Design the rear end of a servo motor, which also forms the lower half of its terminal box. Datum: housing end face, rearward positive; heights from the axis.

- Housing: bore 128, sealed; M6 at ±56.5, ±43.5.
- Brake: 92 across, rear face at 32, pilot 52, four M4 threads at radius 40, 4 mm dowel at (28.3, -28.3); 22 N m.
- Bearing 52 × 15 from 35, sliding, with 4.5 mm behind it for a 260 N spring; 230 N radial.
- Resolver: body 52.4, flange at 64.5, two M3 at ±(16, 28).
- Circuit board 92 across at 83; M3 at ±36, ±21.
- Cover: pilot 102 at 97.5; M4 at ±32, ±45.
- Box lid: at height 80.2, M4 74 × 45 apart about station 53, on a 1.5 mm gasket squeezed to 1.2.
- Contact bracket at height 70: M3 at 52 and 79, ±17.5.
- Earth screw in the box: M4 at station 58, 4 across, seat at height 57.5.
- A connector 27.3 wide must pass from the front, over the brake, into the box.
- 110 °C, coolant; 5,000 a year.

Rear end and box base are one piece, which spares a joint to seal against coolant. At 5,000 a year it is die-cast in A380, with a slide for the box, which opens sideways.

The housing pilot, brake face and bearing bore are all turned from the front. The bearing bore starts at 32, so the brake's pilot enters it ahead of the bearing and both share one centre. Its four screws pass through a 4.5 mm wall from behind. The bearing bore runs on to 54.5, which leaves the spring its 4.5 mm.

A channel about 33 mm wide is cored over the brake and ends in a ramp through the box floor, 28 mm wide at its top, enough for the 27.3 mm connector. A second window lets the feedback wires down.

Four corner pads stand 1.2 above the gasket's bed, so the lid stops on metal. Drafted posts carry board and bracket. Ribs outside the round body take the cover screws.

CAD program (FreeCAD, mm):

```python
"""Rear shield. Z = 0 is the housing's end face, with Z rearward and Y up.

BOX_AT, FEEDBACK_WINDOW, CARRIER_AT and EARTH_AT count from the motor's mounting face, which lies SHIELD_AT = 206 ahead of that.
"""

import math
import FreeCAD as App
import Part
from FreeCAD import Vector

STOCK = 0.5  # left on cast faces that are machined
LEAD_IN = 0.5
PILOT_PLAY = 0.03  # on the diameter
K6 = 0.01  # the bearing bore is twice this over its nominal diameter, so that the bearing slides
GROOVE_W = 2.7
GROOVE_DEPTH = 1.6
GROOVE_AT = 1.8
PILOT_L = 7
GASKET_GAP = 1.2
CLEARANCE = {3: 3.4, 4: 4.5, 6: 6.6}
PITCH = {3: 0.5, 4: 0.7, 6: 1, 8: 1.25}
FLANGE = 140
HOUSING_AT, HOUSING_L = 16, 190
BAND, BAND_HALF = 69.5, 24
STEP, STEP_FROM, STEP_TO = 64, 32, 42
CORNER_X, CORNER_Y, CORNER_BOSS, CORNER_ROOT = 56.5, 43.5, 5.5, 52.3
CORNER_SCREWS = [(i * CORNER_X, j * CORNER_Y) for i in (1, -1) for j in (1, -1)]
END_BORE = 128
SHIELD_AT = HOUSING_AT + HOUSING_L
SHIELD_T, SHIELD_L = 6, 97.5
CONE_D, CONE_END, TUBE_FRONT_D, TUBE_REAR_D = 128, 17, 111.6, 107.6
COVER_SCREWS = [(i * 32, j * 45) for i in (1, -1) for j in (1, -1)]
RIB_FRONT_R, RIB_REAR_R, RIB_BLEND = 7.5, 4.6, 1.5
RIB_CORE_D, RIB_CORE_L = 9.4, 42
BRAKE_SEAT, BRAKE_SEAT_D, WALL_END = 32, 94, 36.5
REAR_BEARING = (25, 52, 15)
SPRING_FLOOR, SHOULDER_D = 54.5, 42
RESOLVER_FLOOR, RESOLVER_SEAT, RESOLVER_SEAT_D, REAR_HUB_D = 56.5, 64.5, 74, 61
COVER_BORE = 102
BRAKE_SCREWS = [(40, 0), (0, 40), (-40, 0), (0, -40)]
BRAKE_DOWEL = (28.3, -28.3)
DOWEL_D = 4
RESOLVER_SCREWS = [(16, 28), (-16, -28)]
BOARD_SCREWS = [(i * 36, j * 21) for i in (1, -1) for j in (1, -1)]
BOARD_SEAT, POST_D = 83, 7
TAP_DEPTH = {3: 8, 4: 10.5}
CHANNEL_HALF, CHANNEL_EAVES, CHANNEL_ROOF, CHANNEL_LEAN, HUMP_R, HUMP_HALF = 16.7, 57, 59, 3, 63, 20
RAMP_FOOT, RAMP_TOP, RAMP_RUN, RAMP_W = 47.5, 57, 6.5, 28
BOX_AT, BOX_TOP = 259, 79
LID_SCREW_X, LID_SCREW_Y, BOX_CORNER = 37, 22.5, 5.25
LID_SCREWS = [(i * LID_SCREW_X, j * LID_SCREW_Y) for i in (1, -1) for j in (1, -1)]
BOX_L, BOX_W = 2 * (LID_SCREW_X + BOX_CORNER), 2 * (LID_SCREW_Y + BOX_CORNER)
BOX_WALL, BOX_POST, BOX_FOOT = 3.8, 3.8, 42
FEEDBACK_WINDOW = (290.5, 9, 25)  # station, length, width
CARRIER_AT, CARRIER_SEAT = 246, 70  # its front face and its underside
CARRIER_SCREWS = [(x, j * 17.5) for x in (12, 39) for j in (1, -1)]
EARTH_AT = 264
EARTH_Y = 4
EARTH_SEAT = 57.5
EARTH_BOSS_D = 9
LID_SEAT = BOX_TOP + GASKET_GAP  # four corner pads, which the lid is screwed down on
PAD_LINE = LID_SCREW_X + LID_SCREW_Y  # the pads end on diagonals through the screws
COVER_PILOT_L = 6
RESOLVER_D = 52.4
Y_AXIS, Z_AXIS = Vector(0, 1, 0), Vector(0, 0, 1)


def pos(x, y, z=0):
    return App.Placement(Vector(x, y, z), App.Rotation())


def outline(points, plane, inset=0):
    """A wire through corners (u, v) or (u, v, radius), with its sides moved inward by `inset`."""
    if sum(a[0] * b[1] - b[0] * a[1] for a, b in zip(points, points[1:] + points[:1])) < 0:
        points = points[::-1]
    corners = [Vector(p[0], p[1], 0) for p in points]
    bends = []
    for i, p in enumerate(points):
        before = (corners[i] - corners[i - 1]).normalize()
        after = (corners[(i + 1) % len(corners)] - corners[i]).normalize()
        turn = math.atan2(before.x * after.y - before.y * after.x, before.dot(after))
        shift = inset / (1 + before.dot(after))
        corner = corners[i] + Vector(-(before.y + after.y), before.x + after.x, 0) * shift
        if len(p) > 2:
            radius = p[2] - math.copysign(inset, turn)
            reach = radius * math.tan(abs(turn) / 2)
            inward = (after - before).normalize()
            middle = corner + inward * (radius / math.cos(turn / 2) - radius)
            bend = [corner - before * reach, middle, corner + after * reach]
        else:
            bend = [corner]
        bends.append([plane.multVec(v) for v in bend])
    edges = []
    for bend, following in zip(bends, bends[1:] + bends[:1]):
        if len(bend) > 1:
            edges.append(Part.Arc(*bend).toShape())
        edges.append(Part.LineSegment(bend[-1], following[0]).toShape())
    return Part.Wire(edges)


def slot(a, b, diameter, plane):
    """A wire round two end centres."""
    a, b, r = Vector(a[0], a[1], 0), Vector(b[0], b[1], 0), diameter / 2
    along = (b - a).normalize() * r
    across = Vector(-along.y, along.x, 0)
    p = [plane.multVec(v) for v in (a - across, b - across, b + along, b + across, a + across, a - along)]
    return Part.Wire([Part.LineSegment(p[0], p[1]).toShape(), Part.Arc(p[1], p[2], p[3]).toShape(),
                      Part.LineSegment(p[3], p[4]).toShape(), Part.Arc(p[4], p[5], p[0]).toShape()])


def rectangle(length, width, radius, middle=0):
    """Corners of a rounded rectangle about (middle, 0)."""
    return [(middle + i * length / 2, j * width / 2, radius) for i, j in ((1, 1), (-1, 1), (-1, -1), (1, -1))]


def loft(wires):
    return Part.makeLoft(wires, True, True)


def turned(points):
    """A half section (radius, z), revolved about Z."""
    plane = App.Placement(Vector(), App.Rotation(Vector(1, 0, 0), 90))
    return Part.Face(outline(points, plane)).revolve(Vector(), Z_AXIS, 360)


def both_sides(half):
    """Corners above the u axis, and their mirror image below it."""
    return half + [(p[0], -p[1], *p[2:]) for p in half[::-1]]


def four_ways(quarter):
    return both_sides(quarter + [(-p[0], *p[1:]) for p in quarter[::-1]])


def lean(depth, degrees):
    return depth * math.tan(math.radians(degrees))


def drafted(points, plane, height, degrees):
    """A block that rises from an outline on that plane, with drafted sides."""
    return loft([outline(points, plane), outline(points, plane * pos(0, 0, height), lean(abs(height), degrees))])


def level(height):
    """A level plane in the rear shield, about the middle of the box: u toward the rear, v across."""
    return App.Placement(Vector(0, height, BOX_AT - SHIELD_AT), App.Rotation(Vector(1, 1, 1), -120))


def upright(z):
    """A plane square to the axis: u up, v across."""
    return App.Placement(Vector(0, 0, z), App.Rotation(Z_AXIS, 90))


def tapped(size, depth):
    """Half section of a blind tapped hole, down from z = 0, with its drilled end."""
    core, end = (size - PITCH[size]) / 2, depth + 3 * PITCH[size]
    return [(0, 0), (size / 2, 0), (size / 2, -depth), (core, -depth), (core, -end), (0, -end - lean(core, 20))]


def tapped_holes(size, depth, places):
    hole = turned(tapped(size, depth))
    return [hole.transformed(place.toMatrix()) for place in places]


def pilot(diameter, seat, way, length=PILOT_L):
    """Outline of a pilot with its O-ring groove and lead-in, from its tip to its seat."""
    r, floor = (diameter - PILOT_PLAY) / 2, diameter / 2 - GROOVE_DEPTH
    steps = [(r - LEAD_IN, length), (r, length - LEAD_IN), (r, GROOVE_AT + GROOVE_W), (floor, GROOVE_AT + GROOVE_W), (floor, GROOVE_AT), (r, GROOVE_AT), (r, 0)]
    return [(radius, seat + way * z) for radius, z in steps]


RIBBED = four_ways([
    (BAND, BAND_HALF, 1), (STEP, STEP_FROM, 2), (STEP, STEP_TO - 1, 0.6), (CORNER_X + CORNER_BOSS, STEP_TO, 1.6), (CORNER_X + CORNER_BOSS, CORNER_Y + CORNER_BOSS, 5),
    (CORNER_ROOT, CORNER_Y + CORNER_BOSS, 2), (STEP_TO, STEP, 1), (STEP_FROM, STEP, 2), (BAND_HALF, BAND, 1)])


def tub_corners(inset=0):
    """The inside of the box base, which steps round the four screw posts."""
    x, y, post = BOX_L / 2 - BOX_WALL - inset, BOX_W / 2 - BOX_WALL - inset, BOX_POST + inset
    return four_ways([(x, LID_SCREW_Y - post, 1.2), (LID_SCREW_X - post, LID_SCREW_Y - post, BOX_POST), (LID_SCREW_X - post, y, 1.2)])


SHIELD_PILOT = pilot(END_BORE, 0, -1)
REAR_SEAT = [(REAR_BEARING[1] / 2 + LEAD_IN, BRAKE_SEAT), ((REAR_BEARING[1] + 2 * K6) / 2, BRAKE_SEAT + LEAD_IN), ((REAR_BEARING[1] + 2 * K6) / 2, SPRING_FLOOR),
             (SHOULDER_D / 2, SPRING_FLOOR), (SHOULDER_D / 2, RESOLVER_FLOOR + 1)]
RESOLVER_BORE_LINE = [(RESOLVER_D / 2 + LEAD_IN, RESOLVER_SEAT), (RESOLVER_D / 2, RESOLVER_SEAT - LEAD_IN), (RESOLVER_D / 2, RESOLVER_FLOOR)]
COVER_BORE_LINE = [(COVER_BORE / 2 + LEAD_IN, SHIELD_L), (COVER_BORE / 2, SHIELD_L - 1.2), (COVER_BORE / 2, SHIELD_L - COVER_PILOT_L - LEAD_IN)]
SHIELD_SKIN = [(CONE_D / 2, SHIELD_T - 1), (TUBE_FRONT_D / 2, CONE_END, 4), (TUBE_REAR_D / 2, SHIELD_L + STOCK)]
BRAKE_ROOM = [(0, -PILOT_L - STOCK), (END_BORE / 2 - 5.2, -PILOT_L - STOCK), (END_BORE / 2 - 5.8, 3, 4), (TUBE_FRONT_D / 2 - 3.4, CONE_END - 3, 6), (TUBE_FRONT_D / 2 - 4.1, BRAKE_SEAT - STOCK, 2),
              (REAR_BEARING[1] / 2 - 0.3, BRAKE_SEAT - STOCK), (REAR_BEARING[1] / 2 - 1.1, SPRING_FLOOR - STOCK), (SHOULDER_D / 2 - 0.3, SPRING_FLOOR - STOCK), (SHOULDER_D / 2 - 0.7, RESOLVER_FLOOR + STOCK), (0, RESOLVER_FLOOR + STOCK)]
FEEDBACK_ROOM = [(0, RESOLVER_FLOOR + STOCK), (RESOLVER_D / 2 - 0.8, RESOLVER_FLOOR + STOCK), (RESOLVER_D / 2 - 0.3, RESOLVER_SEAT + STOCK), (REAR_HUB_D / 2, RESOLVER_SEAT + STOCK), (REAR_HUB_D / 2 + 1, WALL_END, 1.5),
                 (COVER_BORE / 2 - 1.4, WALL_END, 1.5), (COVER_BORE / 2 - 0.3, SHIELD_L + STOCK), (0, SHIELD_L + STOCK)]


def post(place, toward, diameter, height, plane):
    """A drafted post on that plane, tied by a web to the wall at `toward`."""
    return loft([slot(toward, place, d, plane * pos(0, 0, z)) for z, d in ((0, diameter + 2 * lean(height, 1.5)), (height, diameter))])


def gasket_bed(stock=0):
    """What lies between the four pads of the box's rim."""
    reach = PAD_LINE - stock * math.sqrt(2)
    return [(reach, 0), (0, reach), (-reach, 0), (0, -reach)]


def round_housing():
    """Cone and tube, with a blended rib for each cover screw."""
    start, end, wall = SHIELD_T - 1, SHIELD_L + STOCK, BOX_W / 2 - 1.5
    housing = turned([(0, start), *SHIELD_SKIN, (0, end)])
    for x, y in COVER_SCREWS:
        side = math.copysign(1, x)
        ends = []
        for z, r in ((start, RIB_FRONT_R), (end, RIB_REAR_R)):
            if y > 0:  # the upper ribs run square into the wall of the box
                ends.append(outline([(x + side * r, 0.7 * y), (x + side * r, y + r, r), (side * wall, y + r), (side * wall, 0.7 * y)], pos(0, 0, z)))
            else:
                ends.append(slot((x, 0.7 * y), (x, y), 2 * r, pos(0, 0, z)))
        rib = loft(ends)
        joined = housing.fuse(rib).removeSplitter()
        # the blend follows the line where the rib meets the housing
        seam = []
        for e in joined.Edges:
            middle = e.valueAt((e.FirstParameter + e.LastParameter) / 2)
            if SHIELD_T < middle.z < SHIELD_L and abs(abs(middle.x) - wall) > 0.01:
                if all(Part.Vertex(middle).distToShape(s.Shells[0])[0] < 0.01 for s in (rib, housing)):
                    seam.append(e)
        housing = joined.makeFillet(RIB_BLEND, seam)
    return housing


def channel_hump():
    """Roofs the channel between the plate and the box, under the front of the lid, which juts out over it"""
    profile = outline(both_sides([(HUMP_R + 1, HUMP_HALF), (BOX_FOOT, HUMP_HALF + lean(HUMP_R - BOX_FOOT, 3))]), upright(SHIELD_T - 1))
    hump = Part.Face(profile).extrude(Vector(0, 0, BOX_AT - BOX_L / 2 - SHIELD_AT - SHIELD_T + 2))
    return hump.common(Part.makeCylinder(HUMP_R, SHIELD_L))


def channel_half_width(height, z):
    return CHANNEL_HALF - lean(height - BOX_FOOT, CHANNEL_LEAN) + lean(BRAKE_SEAT - z, 1)


def shield_outside():
    """The shield as one solid, before its rooms are cored."""
    end, top = SHIELD_L + STOCK, LID_SEAT + STOCK
    # box base: an open tub whose floor is the round housing
    flare = lean(top - BOX_FOOT, 1)
    box = loft([outline(rectangle(BOX_L + 2 * flare, BOX_W + 2 * flare, BOX_CORNER + flare), level(BOX_FOOT)),
                outline(rectangle(BOX_L, BOX_W, BOX_CORNER), level(top))])
    box = box.cut(loft([outline(tub_corners(lean(top - BOX_FOOT, 1.5)), level(BOX_FOOT)), outline(tub_corners(), level(top))]))
    box = box.cut(drafted(gasket_bed(0.5), level(BOX_TOP + STOCK), GASKET_GAP + 1, -10))
    parts = []
    for x, y in CARRIER_SCREWS:
        x += CARRIER_AT - BOX_AT
        parts.append(post((x, y), (x, 1.28 * y), POST_D, CARRIER_SEAT - BOX_FOOT, level(BOX_FOOT)))
    parts.append(Part.makeCone(EARTH_BOSS_D / 2 + 1, EARTH_BOSS_D / 2, EARTH_SEAT + STOCK - BOX_FOOT,
                               Vector(EARTH_Y, BOX_FOOT, EARTH_AT - SHIELD_AT), Y_AXIS))
    shield = box
    for part in parts + [round_housing(), channel_hump(), drafted(RIBBED, pos(0, 0, -STOCK), SHIELD_T + STOCK, 1.5)]:
        shield = shield.fuse(part).removeSplitter()
    # cored leads for the drill
    leads = [Part.makeCone(1.3, 1.55, 5, level(top).multVec(Vector(x, y, -5)), Y_AXIS) for x, y in LID_SCREWS]
    leads += [Part.makeCone(1.3, 1.55, 5, Vector(x, y, end - 5), Z_AXIS) for x, y in COVER_SCREWS]
    shield = shield.cut(leads)
    return shield.fuse(Part.makeCone(END_BORE / 2 + 0.4, END_BORE / 2 + 0.8, PILOT_L, Vector(0, 0, -PILOT_L - STOCK), Z_AXIS)).removeSplitter()


def brake_room():
    room = turned(BRAKE_ROOM)
    # the ribs are cored from the front: a channel as far as the wall, then a pin
    start, wall = -PILOT_L - STOCK, BRAKE_SEAT - STOCK
    for x, y in COVER_SCREWS:
        channel = loft([slot((0.84 * x, 0.84 * y), (x, y), d, pos(0, 0, z))
                        for z, d in ((start, RIB_CORE_D), (wall, RIB_CORE_D - 2 * lean(wall - start, 1)))])
        pin = Part.makeCone(RIB_CORE_D / 2 - 0.75, RIB_CORE_D / 2 - 1.6, RIB_CORE_L, Vector(x, y, wall), Z_AXIS)
        room = room.fuse(channel).fuse(pin)
    # the channel for the leads breaks through the floor of the box
    arches = []
    for z in (start, wall):
        rise = lean(BRAKE_SEAT - z, 1)
        arch = [(BOX_FOOT, channel_half_width(BOX_FOOT, z)), (CHANNEL_EAVES + rise, channel_half_width(CHANNEL_EAVES + rise, z), 1.5), (CHANNEL_ROOF + rise, CHANNEL_HALF / 2 - 1, 10)]
        arches.append(outline(both_sides(arch), upright(z)))
    return room.fuse(loft(arches)).removeSplitter()


def feedback_room():
    room = turned(FEEDBACK_ROOM)
    for x, y in BOARD_SCREWS:
        room = room.cut(post((x, y), (1.4 * x - 0.2 * x, 1.2 * y), POST_D, BOARD_SEAT - WALL_END + 1, pos(0, 0, WALL_END - 1)))
    for x, y in RESOLVER_SCREWS:
        room = room.cut(Part.makeCone(POST_D / 2 + 1.5, POST_D / 2 + 0.5, RESOLVER_SEAT + STOCK - WALL_END + 1, Vector(x, y, WALL_END - 1), Z_AXIS))
    return room.removeSplitter()


def floor_windows():
    """The ramp at the end of the channel, and the way for the feedback wires"""
    station, length, width = FEEDBACK_WINDOW
    window = drafted(rectangle(length + 1, width + 1, 3, station - BOX_AT), level(RAMP_TOP + 4), -16, 3)
    ends = []
    for height, run, width in ((RAMP_FOOT, -0.5, RAMP_W - 1), (RAMP_TOP, RAMP_RUN, RAMP_W)):
        rear = SHIELD_AT + BRAKE_SEAT - STOCK + run - BOX_AT
        ends.append(outline(rectangle(run + 8, width, 2, rear - (run + 8) / 2), level(height)))
    return [window, loft(ends)]


def shield_casting():
    shield = shield_outside()
    for core in (brake_room(), feedback_room(), *floor_windows()):
        shield = shield.cut(core).removeSplitter()
    return shield


far = FLANGE
shield = shield_casting()
for line in (
        [(0, -PILOT_L), *SHIELD_PILOT, (far, 0), (far, -10), (0, -10)],
        [(0, BRAKE_SEAT - 1), (BRAKE_SEAT_D / 2, BRAKE_SEAT - 1), (BRAKE_SEAT_D / 2, BRAKE_SEAT), *REAR_SEAT, (0, RESOLVER_FLOOR + 1)],
        [(0, RESOLVER_SEAT + 1), (RESOLVER_SEAT_D / 2, RESOLVER_SEAT + 1), (RESOLVER_SEAT_D / 2, RESOLVER_SEAT), *RESOLVER_BORE_LINE, (0, RESOLVER_FLOOR)],
        [(0, SHIELD_L + 1), (far, SHIELD_L + 1), (far, SHIELD_L), *COVER_BORE_LINE, (0, COVER_BORE_LINE[-1][1])]):
    shield = shield.cut(turned(line)).removeSplitter()
shield = shield.cut(Part.makeBox(BOX_W + 2, 1, BOX_L + 2, Vector(-BOX_W / 2 - 1, LID_SEAT, BOX_AT - SHIELD_AT - BOX_L / 2 - 1)))
shield = shield.cut(Part.Face(outline(gasket_bed(), level(BOX_TOP))).extrude(Vector(0, GASKET_GAP, 0)))
earth = Vector(EARTH_Y, EARTH_SEAT, EARTH_AT - SHIELD_AT)
shield = shield.cut(Part.makeCylinder(EARTH_BOSS_D / 2 + 1, 1, earth, Y_AXIS))
shield = shield.cut(Part.makeCylinder(4 / 2, 14, earth, Vector(0, -1, 0)))
holes = [Part.makeCylinder(CLEARANCE[6] / 2, SHIELD_T + 2, Vector(x, y, -1)) for x, y in CORNER_SCREWS]
holes += [Part.makeCylinder(CLEARANCE[4] / 2, WALL_END - BRAKE_SEAT, Vector(x, y, BRAKE_SEAT)) for x, y in BRAKE_SCREWS]
holes.append(Part.makeCylinder(DOWEL_D / 2, WALL_END - BRAKE_SEAT, Vector(*BRAKE_DOWEL, BRAKE_SEAT)))
holes += tapped_holes(4, TAP_DEPTH[4], [pos(x, y, SHIELD_L) for x, y in COVER_SCREWS] + [level(LID_SEAT) * pos(x, y) for x, y in LID_SCREWS])
holes += tapped_holes(3, TAP_DEPTH[3], [pos(x, y, BOARD_SEAT) for x, y in BOARD_SCREWS] + [pos(x, y, RESOLVER_SEAT) for x, y in RESOLVER_SCREWS]
                      + [level(CARRIER_SEAT) * pos(x + CARRIER_AT - BOX_AT, y) for x, y in CARRIER_SCREWS])
for hole in holes:
    shield = shield.cut(hole)

result = shield.removeSplitter()
Part.show(result)
```
